- Joins a stepper's shaft to a ball screw, in line.
- Datum: x = 0 where the screw's coupling seat begins, +x to the motor.
- Screw end: 10 across, from x = 0 to 15. A lock nut ends at x = −0.5.
- Motor shaft: 8 across, its tip at x = 21, the motor's face at x = 42.
- Torque 2 N m both ways, up to about 500 rpm, without backlash. The shafts are plain.
- The motor can shift 0.05 a side to line up before it is bolted down.
- Room: a trough 38 across around the axis, open above and at the sides. The motor must come off without disturbing the screw's end.
- 3,000 a year.

Since the motor can line itself up, no flexible element is needed, and a rigid sleeve adds hardly any wind-up. I turn it from 6061-T6, with both bores cut in one chucking so they share an axis, and anodise it.

It is 25 across and 32 long. The 10 bore takes the screw as far as the middle, and the 8 bore grips the last 11 mm of the motor shaft. A 1 mm slit runs along one side. A cross cut at mid-length goes halfway through and parts the two jaws, so each M3 screw clamps its own shaft and the motor can be released alone.

With even pressure and 0.15 friction, 2 N m on the 8 mm shaft needs 2 / (π × 0.15 × 0.008) = 530 N of clamp force, which an M3 gives easily. The screws sit 8 from the axis, close outside the bores, with their heads sunk inside the round.

The part in CadQuery (millimetres):

```python
"""Coupling. A slit sleeve. A cross cut parts its two jaws, so that each screw clamps its own shaft."""

import cadquery as cq

CLEARANCE = {3: 3.4, 4: 4.5, 5: 5.5}
COUNTERBORE = {3: 6, 4: 8, 5: 9}
LEAD_IN = 0.5  # chamfer on the outer edge of each end
EDGE = 0.4  # edge break
COUPLING_D = 25
COUPLING_L = 32
COUPLING_BORE = 10
MOTOR_SHAFT_D = 8
SLIT, CLAMP_Z, CLAMP_HEAD_Y = 1, 8, -3.5
CLAMP_X = (COUPLING_L / 4, 3 * COUPLING_L / 4)


def turned(outline):
    """A half section (x, radius), revolved about X."""
    return cq.Workplane("XY").polyline(outline).close().revolve(360, (0, 0, 0), (1, 0, 0))


big, small, outside, step = COUPLING_BORE / 2, MOTOR_SHAFT_D / 2, COUPLING_D / 2, COUPLING_L / 2
clamps = [(x, CLAMP_Z) for x in CLAMP_X]

slit = cq.Workplane("XY").box(COUPLING_L, SLIT, COUPLING_D, centered=(False, True, False))
cross_cut = (
    cq.Workplane("XY")
    .box(SLIT, COUPLING_D, COUPLING_D, centered=(True, False, True))
    .translate((step, -COUPLING_D, 0))
)

coupling = (
    turned([(0, big + EDGE), (EDGE, big), (step, big), (step, small), (COUPLING_L - EDGE, small), (COUPLING_L, small + EDGE),
            (COUPLING_L, outside - LEAD_IN), (COUPLING_L - LEAD_IN, outside), (LEAD_IN, outside), (0, outside - LEAD_IN)])
    .cut(slit)
    .cut(cross_cut)
    .copyWorkplane(cq.Workplane("XZ", origin=(0, -outside, 0)))
    .pushPoints(clamps)
    .cboreHole(CLEARANCE[3], COUNTERBORE[3], outside + CLAMP_HEAD_Y, depth=outside)
    .pushPoints(clamps)
    .hole(3, COUPLING_D)
)

result = coupling
```
